A ball nut has to pull a stage's table along, and this piece joins the two. Take the screw's axis as datum, with x = 0 at the two M3 screws that come down through the table.

The table's underside is 8.5 mm above the axis, and its M3 screws, 16 mm apart across the travel, enter 4.7 mm. The nut has a body 11 mm across and 11 mm long, and a 16 mm square flange that bears on this piece at x -11, with M2 screws on a 12 mm square. It must be free to find its own centre before it is tightened. A 7.5 mm collar on the screw comes close to the nut at one end of travel.

The piece runs in a channel 22 mm wide with its floor 10.5 mm below the axis and 3.2 mm corner radii at its end. It is also the end stop: its face at x 6 meets a housing, and its lower edge a sill that rises to 8.5 mm below the axis. A stalled motor pushes 150 N. Thirty a year.

Two faces matter here, the one under the nut's flange and the one under the table. They must be square to each other or the screw is bent at every stroke, so both are milled in one holding from 6061.

The bore is 11.5 mm and leaves the nut about 0.25 mm all round to centre itself. It runs right through, so the screw's collar can enter it.

The block is 21 mm wide, with 0.5 mm of air on each side, and reaches 10 mm below the axis. That is 0.5 mm off the floor and 1.5 mm below the sill's top, enough to stop on. Chamfers of 4.5 mm on the lower edges keep it out of the channel's round corners, so it meets the flat of the sill.

At a stall, 150 N acts 9.25 mm from the sill's reaction. Over the 6 mm from the M3 screws to the block's nearer edge, that pulls each screw with 150 x 9.25 / 6 / 2 = 116 N, which is light for M3.

The part in build123d (millimetres):

```python
"""Nut block. The screw's axis runs along x at y = 0, z = 15; x = 0 is at the two M3 screws."""

from typing import NamedTuple
from build123d import *

UP = (0, 0, 1)
LEFT = (-1, 0, 0)
UNDER_FACE = (Align.CENTER, Align.CENTER, Align.MAX)
STANDING = (Align.CENTER, Align.MIN)
PITCH = {1.6: 0.35, 2: 0.4, 2.5: 0.45, 3: 0.5, 4: 0.7, 5: 0.8, 6: 1, 8: 1.25}
TAP_DRILL = {2: 1.6, 2.5: 2.05, 3: 2.5, 4: 3.3, 8: 6.8}
EDGE = 0.4  # chamfer on the mouth of the nut's bore
AXIS_H = 15
ROOF_Z = 23.5
NUT_PITCH = 12
NUT_BORE = 11.5  # the nut centres itself on the screw before its flange is tightened
BLOCK_X, BLOCK_W, BLOCK_Z, BLOCK_CHAMFER = (-11, 6), 21, 5, 4.5
BLOCK_SCREW_PITCH = 16


class Holes(NamedTuple):
    """Like holes in one face: their mouths, the way that face looks, and how each is finished."""

    name: str
    mouths: list
    out: tuple
    drill: float
    depth: float
    through: bool = False
    tap: float = 0
    ream: float = 0
    length: float = 0
    bore: float = 0
    sink: float = 0

    def seats(self, lift=0):
        """Where a screw's head or a pin's end lies at each hole, lift above its mouth or counterbore."""
        return [facing(Vector(mouth) + Vector(self.out) * (lift - self.sink), self.out) for mouth in self.mouths]


def facing(at, out):
    return Location(Plane(at, z_dir=out))


def grid(dx, dy, z, centre=(0, 0)):
    """The corners of a rectangle; a side of 0 gives a pair."""
    return sorted({(centre[0] + i * dx / 2, centre[1] + j * dy / 2, z) for i in (-1, 1) for j in (-1, 1)})


def round_axis(x, pitch):
    """A square of four places about a stage's screw."""
    return [(x, y, AXIS_H + z) for y, z, _ in grid(pitch, pitch, 0)]


def tapped(name, mouths, out, size, length, through=False):
    depth = length if through else length + 2 * PITCH[size]
    return Holes(name, mouths, out, TAP_DRILL[size], depth, through, tap=size, length=length)


BLOCK_THREADS = tapped("table screws", grid(0, BLOCK_SCREW_PITCH, ROOF_Z), UP, 3, 6)
BLOCK_NUT_THREADS = tapped("ball nut", round_axis(BLOCK_X[0], NUT_PITCH), LEFT, 2, 5.2)


def drill(*groups):
    """Cuts these holes into the part that is being built."""
    for holes in groups:
        with Locations(*[facing(mouth, holes.out) for mouth in holes.mouths]):
            for d, depth in ((holes.drill, holes.depth), (holes.tap or holes.ream, holes.length), (holes.bore, holes.sink)):
                if d:
                    Cylinder(d / 2, depth, align=UNDER_FACE, mode=Mode.SUBTRACT)


def seat(at, out, d, depth):
    """Cuts a bore with a lead-in chamfer into the part that is being built."""
    with Locations(facing(at, out)):
        Cylinder(d / 2, depth, align=UNDER_FACE, mode=Mode.SUBTRACT)
        Cone(d / 2, d / 2 + EDGE, EDGE, align=UNDER_FACE, mode=Mode.SUBTRACT)


with BuildPart() as block:
    with BuildSketch(Plane.YZ.offset(BLOCK_X[0])) as section:
        with Locations((0, BLOCK_Z)):
            Rectangle(BLOCK_W, ROOF_Z - BLOCK_Z, align=STANDING)
        chamfer(section.vertices().group_by(Axis.Y)[0], BLOCK_CHAMFER)  # clears the round corners beside the sill
    extrude(amount=BLOCK_X[1] - BLOCK_X[0])
    seat((BLOCK_X[0], 0, AXIS_H), LEFT, NUT_BORE, BLOCK_X[1] - BLOCK_X[0])
    drill(BLOCK_THREADS, BLOCK_NUT_THREADS)

result = block.part
```
